This sliding bar locks a breaker's racking drive in three positions. Places are (x,z): right of the screw's axis, up from the floor's underside.

It slides sideways behind a bracket on two 5.9 mm studs, 5.6 long under 10 mm heads, at (48,13) and (80,13). A keeper stands 5.7 behind the bracket, from x 16. The rack's edge is at x 15, z 3 to 11.5; its notches are 5.4 wide, 2.7 deep. An 18 mm collar turns about (0,22).

A spring pulls the bar toward a post at (50,33), from 26 mm away. Pressing the release rod at (98.5,22) replaces its 4 mm neck by a cone growing to 10 mm over a length of 8.2, up to 0.2 short of the bracket's back: this must free the rack. The rod has 0.15 of play to each side.

A padlock slide, 5 wide and 10 high, passes at (30,22). Its window, 6.5 long and 4.4 high, is central only when the slide is in; otherwise the bar must stay locked. Pulled out, its upright pin, 3 × 16, stands in the bar's plane.

Cranking against the lock gives 4.2 kN. 20,000 yearly.

The tooth carries the load. It is 7.5 mm high and enters the notch by 2.2, so 4.2 kN presses with 4200/(2.2 × 7.5) = 255 MPa. S235 would yield; S355 doesn't. The bar is 5 mm thick, which leaves 0.7 mm of play between bracket and keeper. The keeper starts 1 mm from the rack, so the tooth is sheared, at 4200/(5 × 7.5) = 112 MPa, and bent over 1 + 2.2/2 = 2.1 mm, at 6 × 4200 × 2.1/(7.5 × 5²) = 282 MPa. S355 still holds; S235 would yield.

All functions lie in one flat outline, so the bar is pierced and blanked. Only the 3 mm hole at the spring's end is drilled, since a punch thinner than the plate would soon break. The release rod's window has its right edge 2 mm from the rod's axis. The pressed cone also thrusts the bar back on the studs' heads, 0.6 mm from the bracket, where the cone's radius is 4.71. Less the rod's play, it pushes the bar 4.71 − 2 − 0.15 = 2.56 mm. A tooth that entered the notch by 2.5 would come only 0.06 clear: too little to free the rack surely. So the tooth starts at x 12.8, enters by 2.2 and comes 0.36 clear.

Round the padlock slide is a second window with a tongue, 3.4 high, ending 0.3 mm from the slide. With the slide in, the tongue enters its window. With the slide out, it strikes solid steel, and 1.9 mm of the tooth stay engaged. Cranking then presses with 4200/(1.9 × 7.5) = 295 MPa, which S355 still bears. The window is taller on the right to let the slide's pin in.

The model, in CadQuery:

```python
"""Lock bar. Its tooth stands in a notch of the rack, between drive bracket and keeper, until the release button's cone draws it out.
Its tongue must then enter the window of the padlock slide."""

import cadquery as cq

DRIVE_Z = 22
PADLOCK_X = 30
RELEASE_X = 98.5
LOCK_STUDS, LOCK_STROKE, LOCK_T = [(48, 13), (80, 13)], 3, 5
LOCK_POST = (50, 33)
PADLOCK_WINDOW = (LOCK_T + 1.5, 4.4)  # in the padlock slide's stem, for the lock bar's tongue
RACK_HALF = 15
LATCH_SPAN = 26
LOCK_HOOK = (LOCK_POST[0] + LATCH_SPAN, LOCK_POST[1])


def outline(*corners):
    """A plate with a polygon's outline; a corner's third number is its radius."""
    plate = cq.Workplane("XY").polyline([c[:2] for c in corners]).close().extrude(LOCK_T)
    for radius in sorted({c[2] for c in corners if len(c) > 2}):
        places = [c[:2] for c in corners if c[2:] == (radius,)]
        plate = (
            plate.edges("|Z")
            .filter(lambda e: (round(e.Center().x, 4), round(e.Center().y, 4)) in places)
            .fillet(radius)
        )
    return plate


def rect(u0, u1, v0, v1):
    return cq.Workplane("XY").box(u1 - u0, v1 - v0, LOCK_T, centered=False).translate((u0, v0, 0))


hook, edge, tongue = LOCK_HOOK[0] - 5, PADLOCK_X - 3 - LOCK_STROKE, PADLOCK_WINDOW[1] / 2 - 0.5

part = outline(
    (RACK_HALF - 2.2, 4), (112, 4, 2), (112, 38, 2), (hook, 38, 1), (hook, 26, 2), (43, 26, 2),
    (43, 37, 2), (18.5, 37, 2), (18.5, 11.5, 1), (RACK_HALF - 2.2, 11.5),
)

stud_slots = (
    cq.Workplane("XY")
    .pushPoints([(x - (LOCK_STROKE + 0.1) / 2, z) for x, z in LOCK_STUDS])
    .slot2D(LOCK_STROKE - 0.1 + 6.1, 6.1)
    .extrude(LOCK_T)
)
hook_hole = cq.Workplane("XY").pushPoints([LOCK_HOOK]).circle(3 / 2).extrude(LOCK_T)

result = (
    part.cut(stud_slots)
    .cut(hook_hole)
    .cut(rect(RELEASE_X - 9, RELEASE_X + 2, DRIVE_Z - 5.3, DRIVE_Z + 5.3))
    .cut(rect(edge, PADLOCK_X + 3.5, DRIVE_Z - 5.3, DRIVE_Z + 5.3))
    .cut(rect(PADLOCK_X - 1.75, PADLOCK_X + 3.5, DRIVE_Z - 9.5, DRIVE_Z + 9.5))
    .union(rect(edge, PADLOCK_X - 2.8, DRIVE_Z - tongue, DRIVE_Z + tongue))
)
```
